This part locks the length of an exoskeleton's lower leg, at any point of a 120 mm range, and also ends that range.

- Strut: aluminium, 8 mm thick, with a slot 12 mm wide. The slot's end centres are 160 mm apart.
- Link: lies flat on the strut's other side. Two M6 screws, 30 mm apart on the slot's line, come through it and reach 12 mm beyond its face.
- Load: the knee's 60 N·m peak at the longest setting. It gives 27 N·m in the strut's plane at the screws' middle, and 24 where the strut leaves the link.
- The strut must be clamped metal on metal, and must stay in line while it slides.
- On the free side at most 6 mm may stand above the strut.
- Reset for each patient by hand key. Quantity: 200 a year.

A T-nut does all three jobs. Its tongue is 11.92 mm wide in the 12 mm slot and keeps the strut in line. With end centres 40 mm apart, it leaves 160 − 40 = 120 mm of travel before it meets a slot end.

The tongue is 7.5 mm high in an 8 mm strut. The last 0.5 mm stays open, so the screws squeeze the strut and not the key. Two M6 at 7 kN, each 15 mm from the middle, hold 2 × 0.15 × 7,000 × 0.015 = 31 N·m by friction; beyond that the tongue bears in the slot.

The flange is 22 mm wide and 4.5 mm thick, and presses the aluminium with about 26 MPa. Threads run through all 12 mm. Stainless 303 mills well and stands daily resetting. Bar stock needs two set-ups: flange, then tongue.

The part in build123d (millimetres):

```python
"""Shank key. A T-nut, whose tongue fits the strut's slot. Two M6 at 7 kN clamp metal on metal, and hold 31 N m where the knee's peak asks 27.

z = 0 is the strut's free face, and the tongue points to -z. x runs along the slot, and the screws' middle lies at x = 265."""

from math import cos, radians, sin, tan
from build123d import *

SIDES = (-1, 1)
CUT = Mode.SUBTRACT
FLIP = Rot(180, 0, 0)


def polar(radius, angle):
    return radius * cos(radians(angle)), radius * sin(radians(angle))


def circle_of(diameter, count, start=0):
    return [polar(diameter / 2, start + 360 * k / count) for k in range(count)]


def corners_of(x, y):
    return [(i * x, j * y) for i in SIDES for j in SIDES]


def above(points, z):
    """Places on a face at z that looks up."""
    return [Pos(x, y, z) for x, y in points]


def below(points, z):
    """Places on a face at z that looks down."""
    return [Pos(x, y, z) * FLIP for x, y in points]


def k_factor(radius, t):
    return 0.38 if radius <= t else 0.43 if radius <= 3 * t else 0.5


def allowance(angle, radius, t):
    return radians(abs(angle)) * (radius + k_factor(radius, t) * t)


def swung(bend, t):
    """Where a bend carries its flange. A bend is (point on its line, way to the flange, angle, inside radius)."""
    point, way, angle, radius = bend
    line, half, high = Pos(*point) * Rot(0, 0, way), allowance(angle, radius, t) / 2, t + radius if angle > 0 else -radius
    return line * Pos(-half, 0, high) * Rot(0, -angle, 0) * Pos(-half, 0, -high) * line.inverse()


PITCH = {2.5: 0.45, 3: 0.5, 4: 0.7, 5: 0.8, 6: 1, 8: 1.25, 12: 1.75}
TUBE_D, TUBE_WALL = 35, 2.5
HUB_FACE = 68
HUB_CAP_HOLES = circle_of(56, 2, 90)
GUIDE_SCREWS = [Pos(0, s * TUBE_D / 2, 535) * Rot(-90 * s, 0, 0) for s in SIDES]
EYE_T = 4
SPLINE_Z = 20.5
HUB_Z = -4.8
HUB_END = 12.5
EYE_GAP = 0.12
BRAKE_Z = 48.5
SHIELD_Z = 55.5
SHIELD_END = 59.5
MAGNET_Z = 54.5
SHIELD_SCREWS = circle_of(60, 2, 150)
EYE_HOLES, CASE_SCREWS = circle_of(68, 6), circle_of(62, 12, 15)
HUB_HOLES = circle_of(24, 9)
LID_HOLES, SENSOR_HOLES, BRAKE_HOLES = circle_of(62, 2, 60), circle_of(38, 2, 90), circle_of(36, 2, 45)
OUT_Z = -13
OUT_T = 8
CAP_HOLES = circle_of(48, 2, 90)
HIP_CAP_HOLES = [(y, x) for x, y in CAP_HOLES]
THIGH_BACK = 12
BAR_BACK = 4
THIGH_CLAMP = [(200, 0), (220, 0)]
THIGH_COVER_HOLES = [(x, y) for x in (80, 140) for y in (-18.5, 18.5)]
HIP_DRIVE_X, KNEE_DRIVE_X, DRIVE_HOLES, DRIVE_CASE_HOLES = 129, 79, [(-19, 0), (19, 0)], [(-28, 12), (28, -12)]
SLANT = 20
SHANK_BENDS, SHANK_SCREWS = [((50, 0), 180, SLANT, 12), ((231, 0), 0, -SLANT, 12)], [(250, 0), (280, 0)]
SHANK_EYE = swung(SHANK_BENDS[0], OUT_T)
KEY_W, KEY_H, KEY_ENDS, KEY_FLANGE_W, KEY_FLANGE_T = 12, 7.5, [(245, 0), (285, 0)], 22, 4.5
STRUT_T = OUT_T
ARM_HOLES = [(269, 28), (285, 28)]
ANKLE_GAP = 1.2
SPOOL_SCREW = 3
FOOT_T = 4
ANKLE_PIN_END = ANKLE_GAP + FOOT_T - 0.3
ARM_IN = -3
ARM_OUT = -OUT_Z
KNUCKLE_X = -56
SPLAY_PIVOT = 120
SPLAY_LOCK = 92
ARM_MID = (ARM_IN + ARM_OUT) / 2
ARM_BOLT = 8
ARM_BOLTS, COVER_KNOB, COVER_STUDS = [(-8, 255), (20, 255), (14, 278)], (-13, 206), [(-70, 106), (-70, 135)]
WIDTH_SCREWS = (97, 122)
BACK_T = 5
BEAM_FLOOR = 10
BEAM_HOLES = corners_of(50, 11)
BACK_PACK_Z, BACK_PACK_X = 982, 73


def along_x(points, x):
    return [(px + x, py) for px, py in points]


def splay_taps(hand):
    return [([Pos(KNUCKLE_X, y, hand * ARM_MID) * Rot(0, -90, 0) for y in (SPLAY_PIVOT, SPLAY_LOCK)], 6, 16)]


TAPPED = {
    "Caster socket": [(below([(0, 0)], 0), 12, 24)],
    "Grip post": [(below([(0, 0)], 0), 8, 22)],
    "Mast tube": [(GUIDE_SCREWS, 4, TUBE_WALL + 0.5)],
    "Hub motor shell": [(above(HUB_CAP_HOLES, HUB_FACE), 3, 7)],
    "Gear housing": [(below(EYE_HOLES, EYE_GAP), 4, 9.5), (above(CASE_SCREWS, SPLINE_Z), 3, 7)],
    "Motor housing": [(above(SHIELD_SCREWS, SHIELD_Z), 3, 8)],
    "Output hub": [(above(HUB_HOLES, HUB_END), 4, HUB_END - HUB_Z)],
    "End shield": [(above(LID_HOLES, SHIELD_END), 3, SHIELD_END - SHIELD_Z), (above(SENSOR_HOLES, SHIELD_END), 2.5, SHIELD_END - MAGNET_Z)],
    "Brake magnet": [(above(BRAKE_HOLES, MAGNET_Z), 3, MAGNET_Z - BRAKE_Z)],
    "Upper thigh link": [(above(THIGH_CLAMP, THIGH_BACK), 5, THIGH_BACK - BAR_BACK), (below(THIGH_COVER_HOLES, -EYE_T), 3, 7.5),
                         (above(along_x(DRIVE_HOLES + DRIVE_CASE_HOLES, HIP_DRIVE_X), THIGH_BACK), 3, THIGH_BACK - BAR_BACK)],
    "Lower thigh link": [(above(along_x(DRIVE_HOLES, KNEE_DRIVE_X), BAR_BACK), 3, BAR_BACK + EYE_T)],
    "Shank link": [([SHANK_EYE * at for at in above(CAP_HOLES, OUT_T)], 3, OUT_T)],
    "Shank key": [(below(SHANK_SCREWS, -KEY_H), 6, KEY_H + KEY_FLANGE_T)],
    "Ankle strut": [(above(ARM_HOLES, STRUT_T), 4, STRUT_T)],
    "Ankle pin": [(above([(0, 0)], ANKLE_PIN_END), 6, ANKLE_PIN_END + STRUT_T + 3)],
    "Spring spool": [(below([(0, 0)], 0), SPOOL_SCREW, 8)],
    "Left hip bracket": [(above(HIP_CAP_HOLES, ARM_OUT), 3, OUT_T), *splay_taps(1)],
    "Right hip bracket": [(below(HIP_CAP_HOLES, -ARM_OUT), 3, OUT_T), *splay_taps(-1)],
    "Left pelvis arm": [(above(ARM_BOLTS, ARM_OUT), ARM_BOLT, ARM_OUT - ARM_IN), (above([COVER_KNOB, *COVER_STUDS], ARM_OUT), 5, 9)],
    "Right pelvis arm": [(below(ARM_BOLTS, -ARM_OUT), ARM_BOLT, ARM_OUT - ARM_IN), (below([COVER_KNOB, *COVER_STUDS], -ARM_OUT), 5, 9)],
    "Back beam": [(above(BEAM_HOLES, BEAM_FLOOR), 4, BEAM_FLOOR), (above([(s * x, 0) for s in SIDES for x in WIDTH_SCREWS], BEAM_FLOOR), 6, BEAM_FLOOR)],
    "Back plate": [(above([(s * BACK_PACK_X, BACK_PACK_Z) for s in SIDES], BACK_T), 4, BACK_T)],
}


def slot(start, end, width):
    with BuildSketch() as shape:
        SlotCenterPoint(((start[0] + end[0]) / 2, (start[1] + end[1]) / 2), end, width)
    return shape.sketch


def boss(sketch, start, end, plane=Plane.XY, mode=Mode.ADD):
    """Extrudes a sketch between two levels over a plane."""
    return extrude(plane.offset(start) * sketch, end - start, dir=plane.z_dir, mode=mode)


def drill(mouths, diameter, depth):
    with Locations(*mouths):
        Cylinder(diameter / 2, depth, align=(Align.CENTER, Align.CENTER, Align.MAX), mode=CUT)


def drill_blind(mouths, diameter, depth):
    drill(mouths, diameter, depth)
    with Locations(*[m * Pos(0, 0, -depth) for m in mouths]):
        Cone(0, diameter / 2, diameter / 2 * tan(radians(20)), align=(Align.CENTER, Align.CENTER, Align.MAX), mode=CUT)


def tap(part, name):
    """The piece's tapped holes; a blind one is drilled three pitches deeper than its thread."""
    for mouths, size, depth in TAPPED[name]:
        if part.part.solid().is_inside((mouths[0] * Pos(0, 0, -depth - 4 * PITCH[size] - 1)).position):
            drill_blind(mouths, size - PITCH[size], depth + 3 * PITCH[size])
        drill(mouths, size, depth)


with BuildPart() as key:
    boss(slot(*KEY_ENDS, KEY_FLANGE_W), 0, KEY_FLANGE_T)
    boss(slot(*KEY_ENDS, KEY_W - 0.08), -KEY_H, 0)
    tap(key, "Shank key")

result = key.part
```
